Needed: the outermost of three concentric shafts in a robot's forearm, 200 a year. It takes a gear wheel's torque forward to a reducer's hollow input gear. Positions run back from that gear's front face.

- Input gear: bore 50, from 0 to 28, keyed; then a 2 mm spacer.
- Front bearing, 50 x 80 x 16: from 30 to 46.
- Lip seal for a 54 mm shaft: from 505 to 515.
- Rear bearing, also 50 x 80 x 16: from 516 to 532.
- Wheel: bore 50, from 532 to 556, keyed. A seal sits right behind that bore, so the shaft must end before 556.
- Inside runs another shaft, 38 mm across, at a different speed.

Peak torque is 40 N m, at up to 1,365 rpm. The gear, spacer and front bearing must be held together lengthwise. One end runs in grease.

Torque hardly matters here: 40 N m gives 3 MPa in a 50 x 42 mm tube. What counts is fitting between the inner shaft and the bearings. Drawn C45 tube gives the long bore without drilling; only its ends are turned.

The bore of 42 leaves 2 mm round the inner shaft. The outside stays at 54 between the bearings and is ground for the lip seal, and the step down to 50 gives the front bearing a 2 mm shoulder. A circlip ahead of the gear holds gear, spacer and bearing against it.

The edge of the rear bearing's shoulder has only a smooth 0.3 mm round. A 0.8 mm chamfer would leave 1.2 mm of the shoulder flat, and the bearing's own corner takes 1 to 1.5 mm of that, so the ring would have 0.2 mm or nothing to bear on. The round leaves 1.7 mm flat, and the ring bears on 0.2 to 0.7 mm. But that edge enters the seal first, and so small a round would cut the lip. The tube therefore goes through the seal with a tapered sleeve over its rear end and this edge, and the rear bearing is fitted once the sleeve is off.

The seal's track is hardened: the lip runs at 3.9 m/s and needs 45 HRC, which drawn C45 doesn't reach. The outside is induction-hardened to at least that from 503 to 515, about 1 mm deep, and then ground.

The wall under the gears is only 4 mm. The usual key for a 50 mm shaft would need a 5.5 mm seat and break through, so both keys are the low 8 x 5 size. Their seats are 2.75 deep and leave a floor of 1.25 mm. Each key then bears 71 MPa at peak. The tube is 561 mm long and ends 1 mm inside the wheel's bore.

CAD program (FreeCAD, mm):

```python
"""Roll tube. It lies along z, which runs back; the input gear's front face is at z = 296."""

import FreeCAD as App
import Part
from FreeCAD import Vector

PLAY = 0.04
FIRM = 0.02
TUBE_KEY = (8, 5, 18)
BEARINGS = {6010: (50, 80, 16)}
ROLL_TUBE = (54, 42, 290, 851)
SHOULDER_ROUND = 0.3  # on the edge of the rear bearing's shoulder; more would leave the bearing's ring too little to bear on
ROLL_INPUT_X, ROLL_SHIM = (296, 324), 2  # the reducer's input gear, and the ring between it and the tube's front bearing
WHEEL_X = {4: (828, 852, 872)}  # hub, start and end of the teeth


def turn(profile):
    """Revolves a half section (r, z) about z."""
    points = [Vector(r, 0, z) for r, z in profile]
    face = Part.Face(Part.makePolygon(points + points[:1]))
    return face.revolve(Vector(0, 0, 0), Vector(0, 0, 1), 360)


FRONT_BEARING_X = ROLL_INPUT_X[1] + ROLL_SHIM


def slip(d):
    """The radius of a shaft that slides into a bore of this size."""
    return (d - PLAY) / 2


def journal(d):
    """The radius of a shaft under a bearing's inner ring; a 50 mm shaft is 0.02 over size, within m6."""
    return (d + (FIRM if d > 40 else FIRM / 2)) / 2


def key_depths(key):
    """Depth of the seat in the shaft and of the way in the hub."""
    return key[1] * 0.55, key[1] * 0.45 + 0.2


def key_seat(key, z, d):
    """A round-ended key seat on +x, along z, in a shaft of diameter d."""
    x, r = d / 2 - key_depths(key)[0], key[0] / 2
    low, high = z - key[2] / 2 + r, z + key[2] / 2 - r
    outline = Part.Wire([
        Part.makeLine(Vector(x, r, low), Vector(x, r, high)),
        Part.Arc(Vector(x, r, high), Vector(x, 0, high + r), Vector(x, -r, high)).toShape(),
        Part.makeLine(Vector(x, -r, high), Vector(x, -r, low)),
        Part.Arc(Vector(x, -r, low), Vector(x, 0, low - r), Vector(x, r, low)).toShape(),
    ])
    return Part.Face(outline).extrude(Vector(key[1], 0, 0))


CIRCLIPS = {50: (47, 2)}  # DIN 471: groove and thickness by shaft


def clip_groove(d, z):
    return z, CIRCLIPS[d][1] + 0.1, CIRCLIPS[d][0]


ROLL_BEARING_X, FRONT_COLLAR = WHEEL_X[4][0] - BEARINGS[6010][2], FRONT_BEARING_X + BEARINGS[6010][2]
CHAMFER = 1  # on the outer edges of both ends

# Under the lip seal, from z = 799 to 811, the outside is induction-hardened to at least 45 HRC and then ground
part = turn([
    (ROLL_TUBE[1] / 2, ROLL_TUBE[2]),
    (slip(50) - CHAMFER, ROLL_TUBE[2]),
    (slip(50), ROLL_TUBE[2] + CHAMFER),
    (slip(50), FRONT_BEARING_X - 1),
    (journal(50), FRONT_BEARING_X),
    (journal(50), FRONT_COLLAR),
    (slip(ROLL_TUBE[0]), FRONT_COLLAR),
    (slip(ROLL_TUBE[0]), ROLL_BEARING_X),
    (journal(50), ROLL_BEARING_X),
    (journal(50), ROLL_TUBE[3] - CHAMFER),
    (journal(50) - CHAMFER, ROLL_TUBE[3]),
    (ROLL_TUBE[1] / 2, ROLL_TUBE[3]),
])

shoulder = [
    e for e in part.Edges
    if isinstance(e.Curve, Part.Circle)
    and abs(e.Curve.Center.z - ROLL_BEARING_X) < 0.1
    and abs(e.Curve.Radius - slip(ROLL_TUBE[0])) < 0.01
]
part = part.makeFillet(SHOULDER_ROUND, shoulder)

z, width, floor = clip_groove(50, ROLL_INPUT_X[0] - 2.1)
part = part.cut(turn([(floor / 2, z), (floor, z), (floor, z + width), (floor / 2, z + width)]))

for z in (sum(ROLL_INPUT_X) / 2, (WHEEL_X[4][0] + ROLL_TUBE[3]) / 2):
    part = part.cut(key_seat(TUBE_KEY, z, 50))

result = part
Part.show(result)
```
